This piece closes the floor and both ends of a delivery robot's chassis. Laden, the robot weighs 86 kg and sees 3 g. Datum: centreline x = 0, midway between the axles y = 0, floor z = 0; mm.

- Side plates, steel: inner faces at x ±118, y ±277, from z 100 up. Their rear edges have notches 28.4 high at z 175 and 285.
- Deck above, at z 350.
- Battery, 170 wide and 110 high, slides in from the rear with its underside at z 146. M5 for its bar: x ±103, z 170.
- Rear units (x, z): switch 22 (76, 292), socket M16 (10, 290), fuse M12 (40, 288), grommet hole 36 (-62, 312).
- Skirts: M4 at x ±170, z 177 and x ±185, z 287, driven from the rear.
- Front: fan, M4 on a 50 square round z 306; speaker, M4 76 apart at z 200. Both need openings.
- Floor: power supply, M4 at x ±30, y 150.
- Wet cleaning nearby.
- 200 a year.

Floor and ends carry load together, so I make them one U of 2 mm S235, laser-cut with two bends. That saves two weld seams and keeps both end plates in line. The steel welds straight to the side plates. The U is 236 mm wide, to fit between them, and its ends stop at z 346, 4 mm under the deck.

The battery's opening is 173 x 112 mm. It leaves 1.5 mm at each side and 0.5 mm below the pack, so the pack slides in without touching the edge.

The skirts' screws lie outside the side plates. Four ears of the rear plate, 28 mm high, reach out to them through the notches, which saves separate brackets.

Behind the fan and in front of the speaker the plate has five slots each, 7 mm high and 30 to 56 mm long, and keeps metal between them. Four 8 mm holes drain the floor, the rear two at y -200. At y 200 the power supply, 80 mm wide and 100 mm long, would cover about a third of each front hole, so these two lie at y 210, 6 mm clear of it.

CAD program (CadQuery, mm):

```python
"""Chassis pan. Floor with the rear and front plates bent up from it; the rear plate's ears reach through the side plates to the skirts."""

from math import cos, radians, sin, tan
import cadquery as cq

WHEELBASE = 400
AXLE_Y = WHEELBASE / 2
WALL = 3
WAIST_Z = 385
WAIST_X = 214
LOWER_LEAN = 8
SHELL_BLOCK, PANEL_HOLE = (24, 25, 20), 5.5  # length, height and depth of the block inside a skirt that takes a screw; M4 has room in its hole to set the seams
SEAM_BLOCK_Z = (175, 285)  # two blocks tie each skirt's rear edge to the ears of the rear plate
STOP_HOLE = 22.3
ARM_W = 38
SHEET = 2
FLOOR_Z, CHASSIS_X, CHASSIS_Y, DECK_Z = 100, 120, 277, 350
BATTERY = (170, 294, 110)
BATTERY_Z = 146
BAR_X = 103
BAR_Z = 170
SWITCH_AT, CHARGE_AT, REAR_GROMMET_AT, FUSE_AT = (76, 292), (10, 290), (-62, 312), (40, 288)  # x, z on the rear plate
RESERVE_Y = 150
RESERVE_PITCH = 60
FAN_Z, FAN_PITCH, SPEAKER_Z, SPEAKER_PITCH = 306, 50, 200, 76
FUSE_HOLE = 12.4
GROMMET_HOLE = 36
TAB_W = 28
CLEAR = {3: 3.4, 4: 4.5, 5: 5.5, 6: 6.6, 8: 9}
CLINCH = {3: (4.2, 6.3, 1.5), 4: (5.4, 7.9, 2), 5: (6.4, 8.7, 2)}  # shank, body, height
SIDES = (-1, 1)


def grid(dx, dy, at=(0, 0)):
    return [(at[0] + i * dx / 2, at[1] + j * dy / 2) for i in SIDES for j in SIDES]


def pair(dx, at=(0, 0)):
    return [(at[0] + i * dx / 2, at[1]) for i in SIDES]


def half_width(z):
    return WAIST_X + (z - WAIST_Z) * tan(radians(LOWER_LEAN))


def pierce(body, plane, points, d):
    """Holes through the sheet that lies just ahead of a workplane."""
    return body.copyWorkplane(plane).pushPoints(points).circle(d / 2).cutBlind(2 * SHEET)


HALF = SHEET / 2
INSIDE_X = CHASSIS_X - SHEET
FAN_SCREWS, SPEAKER_SCREWS = grid(FAN_PITCH, FAN_PITCH, (0, FAN_Z)), pair(SPEAKER_PITCH, (0, SPEAKER_Z))
BAR_SCREWS = pair(2 * BAR_X, (0, BAR_Z))
RESERVE_SCREWS = pair(RESERVE_PITCH, (0, RESERVE_Y))
DRAINS, DRAIN_D = pair(2 * ARM_W, (0, -AXLE_Y)) + pair(2 * ARM_W, (0, AXLE_Y + 10)), 8  # the front two lie clear of the power supply


def seam_seat(side, z):
    """Where the insert of a skirt's block lies on an ear of the rear plate, as x and z."""
    inward = WALL + SHELL_BLOCK[0] / 2
    lean = radians(LOWER_LEAN)
    return side * (half_width(z) - inward * cos(lean)), z + inward * sin(lean)


end, top, floor = CHASSIS_Y - HALF, DECK_Z - 4, FLOOR_Z + HALF
# each workplane lies one sheet short of the middle of its plate
rear = cq.Workplane("XZ", origin=(0, SHEET - end, 0))
front = cq.Workplane("XZ", origin=(0, SHEET + end, 0))
bottom = cq.Workplane("XY", origin=(0, 0, floor - SHEET))

# bent sheet, with an inside radius of one thickness
inside = (
    cq.Workplane("XY", origin=(0, 0, FLOOR_Z + SHEET))
    .box(2 * CHASSIS_X, 2 * (CHASSIS_Y - SHEET), DECK_Z - FLOOR_Z, centered=(True, True, False))
    .edges("|X and <Z")
    .fillet(SHEET)
)
pan = (
    cq.Workplane("XY", origin=(0, 0, FLOOR_Z))
    .box(2 * INSIDE_X, 2 * CHASSIS_Y, top - FLOOR_Z, centered=(True, True, False))
    .edges("|X and <Z")
    .fillet(2 * SHEET)
    .cut(inside)
)

# rear plate
window = (
    cq.Workplane("XY", origin=(0, -end, BATTERY_Z + BATTERY[2] / 2 + 0.5))
    .box(BATTERY[0] + 3, 2 * SHEET, BATTERY[2] + 2)
    .edges("|Y")
    .fillet(2)
)
pan = pan.cut(window)
pan = pierce(pan, rear, BAR_SCREWS, CLINCH[5][0])
pan = pierce(pan, rear, [SWITCH_AT], STOP_HOLE)
pan = pierce(pan, rear, [CHARGE_AT], 16.4)
pan = pierce(pan, rear, [FUSE_AT], FUSE_HOLE)
pan = pierce(pan, rear, [REAR_GROMMET_AT], GROMMET_HOLE)

# front plate
pan = pierce(pan, front, FAN_SCREWS, CLINCH[4][0])
pan = pierce(pan, front, SPEAKER_SCREWS, CLEAR[4])
for rise, length in ((-20, 30), (-10, 50), (0, 56), (10, 50), (20, 30)):
    pan = (
        pan.copyWorkplane(front)
        .pushPoints([(0, z + rise) for z in (FAN_Z, SPEAKER_Z)])
        .slot2D(length, 7)
        .cutBlind(2 * SHEET)
    )

# floor
pan = pierce(pan, bottom, DRAINS, DRAIN_D)
pan = pierce(pan, bottom, RESERVE_SCREWS, CLEAR[4])

# ears
for z in SEAM_BLOCK_Z:
    tip = [(half_width(edge) - 2 * WALL, edge) for edge in (z - TAB_W / 2, z + TAB_W / 2)]
    ear = (
        cq.Workplane("XZ", origin=(0, SHEET - CHASSIS_Y, 0))
        .polyline([(INSIDE_X - 2, tip[0][1]), *tip, (INSIDE_X - 2, tip[1][1])])
        .close()
        .extrude(SHEET)
        .edges("|Y")
        .filter(lambda e: e.Center().x > CHASSIS_X)
        .fillet(4)
    )
    pan = pan.union(ear).union(ear.mirror("YZ"))
    pan = pierce(pan, rear, [seam_seat(side, z) for side in SIDES], PANEL_HOLE)

result = pan
```
